- Covers one deck board of an air-cushion table, so that glass slides and rests without scratches.
- The board is 1,200 x 2,123 mm; datum is its front corner on the operator's side. Its top lies 4 mm below the level at which the glass runs.
- Air comes up through 60 holes of 3.2 mm, 200 mm apart both ways: six across, ten deep. The first is 100 mm from the side and 161.5 mm from the front.
- A stop post travels along the far edge, in a 20 mm wide recess of the board that runs from 160 mm to the rear. At the height of the cover it carries a roller of 18 mm diameter, in the middle of the recess.
- Glass weighs up to 43 kg/m². Splinters get trodden in, so the cover must be replaceable.
- 20 a year.

Felt 4 mm thick brings the surface up to the glass level and lets small splinters sink in before they scratch. It is glued to the board and can be scraped off and renewed.

The outline follows the board, with the 20 mm recess along the far edge. The post's roller has only 1 mm a side there, so the felt is laid flush with the recess first, and any overhang is trimmed off before the post runs.

The air holes are 10 mm against 3.2 mm in the board. The small hole below meters the air, and the larger one lets it spread under the glass. It also forgives 3.4 mm of misplacement when the felt is laid, before its edge starts to cover a jet.

Laser cutting makes outline, recess and all 60 holes in one pass. At 20 a year a cutting die of this size would have nothing to earn.

CAD program (CadQuery, mm):

```python
"""Second felt. The origin is the middle of its underside; x points to the operator's side, y to the rear."""

import cadquery as cq

FELT = 4
SEAM = -2320
STOP_REAR = -197
AIR_PITCH = 200
FELT_HOLE = 10
SLOTS_X, SLOT, SLOT_START = (-480, -1080, -2280), 20, -2160
STOP_DEPTH, STOP_Y = STOP_REAR - SEAM, (STOP_REAR + SEAM) / 2
STOP_SEAMS_X = (SLOTS_X[1] - SLOT / 2, SLOTS_X[2] - SLOT / 2)


def air_grid(size):
    """The columns and the rows of a panel's air holes."""
    counts = [int(side // AIR_PITCH) for side in size]
    return [[(k - (n - 1) / 2) * AIR_PITCH for k in range(n)] for n in counts]


width = STOP_SEAMS_X[0] - STOP_SEAMS_X[1]
slot_x = SLOTS_X[2] - sum(STOP_SEAMS_X) / 2
slot_y = SLOT_START - STOP_Y
columns, rows = air_grid((width, STOP_DEPTH))

felt = (
    cq.Workplane("XY")
    .moveTo(-width / 2, -STOP_DEPTH / 2)
    .lineTo(width / 2, -STOP_DEPTH / 2)
    .lineTo(width / 2, STOP_DEPTH / 2)
    .lineTo(slot_x + SLOT / 2, STOP_DEPTH / 2)
    .lineTo(slot_x + SLOT / 2, slot_y + SLOT / 2)
    .tangentArcPoint((slot_x, slot_y), relative=False)
    .lineTo(-width / 2, slot_y)
    .close()
    .extrude(FELT)
)

air_holes = (
    cq.Workplane("XY")
    .pushPoints([(x, y) for x in columns for y in rows])
    .circle(FELT_HOLE / 2)
    .extrude(FELT)
)

result = felt.cut(air_holes)
```
